A serving robot shows by a glowing band on its left front that it is moving. Left is as seen by someone who faces the robot. Design the window that spreads the light.

- The shell round it is a cylinder of 225 outside radius with a 3 mm wall.
- The opening is seen square from 45 degrees left of the front, in mm toward the rear and above the floor. Its upper edge is an arc through (−105, 184), (0, 187) and (112, 193); its lower edge runs through (−114, 170), (0, 174) and (110, 182). The corners have a radius of 2.5.
- Behind it goes a self-adhesive LED strip, 6 high and 175 long, 1.5 W, centred at height 182.
- Single LEDs should not show as dots.
- Shoes and mops knock it, so it must not push inward or leave a ledge outside.
- Quantity: 200 a year.

The band curves round the shell and changes height along its length, so no stock strip fits. At 200 a year a mould isn't worth its price. I print it in PA12, which is translucent and scatters the light.

The visible part fills the opening with a 0.3 mm gap all round and ends flush with the shell at 225 radius, so there is no ledge to catch a mop. It is 4.6 mm thick, which helps to blur the LEDs; how evenly it glows has to be tried.

Behind the wall a flange 1.5 mm thick reaches 3.5 mm past the opening on every side. It sets the depth and gives the glue its area, with 0.1 mm left for the bond. A kick pulls on this glue alone, so that has to be tested.

The back is one smooth cylinder of 220.4 radius, so the LED strip sticks to it without a step. The strip must be bought with clear adhesive on the side that shines: most have it behind the LEDs, and stuck on here they would light the inside of the robot.

The model, in CadQuery:

```python
"""Left light band."""

import math
import cadquery as cq

BOND = 0.1
BASE_R = 225
BASE_WALL = 3
BAND_ANGLE, BAND_EDGES = 45, (((-105, 184), (0, 187), (112, 193)), ((110, 182), (0, 174), (-114, 170)))


def radial(angle, r=0, z=0):
    """Upright plane that faces outward, so many degrees round from the front toward +X."""
    a = math.radians(angle)
    return cq.Plane(
        origin=(r * math.sin(a), -r * math.cos(a), z),
        xDir=(math.cos(a), math.sin(a), 0),
        normal=(math.sin(a), -math.cos(a), 0),
    )


def drum(wall=0.0):
    """The solid base, or the room inside a wall of it."""
    return cq.Workplane("XY").circle(BASE_R - wall).extrude(300)


def band_opening(grow):
    plane = radial(BAND_ANGLE, 150)
    top, bottom = BAND_EDGES
    outline = (
        cq.Workplane(plane)
        .moveTo(*top[0])
        .threePointArc(*top[1:])
        .lineTo(*bottom[0])
        .threePointArc(*bottom[1:])
        .close()
        .val()
    )
    outline = outline.fillet2D(2.5, outline.Vertices())
    return cq.Workplane(plane).add(outline).toPending().offset2D(grow).extrude(100)


result = (
    band_opening(3.5)
    .intersect(drum(BASE_WALL + BOND))
    .union(band_opening(-0.3))
    .intersect(drum())
    .cut(drum(BASE_WALL + 1.6))
    .mirror("YZ")
)
```
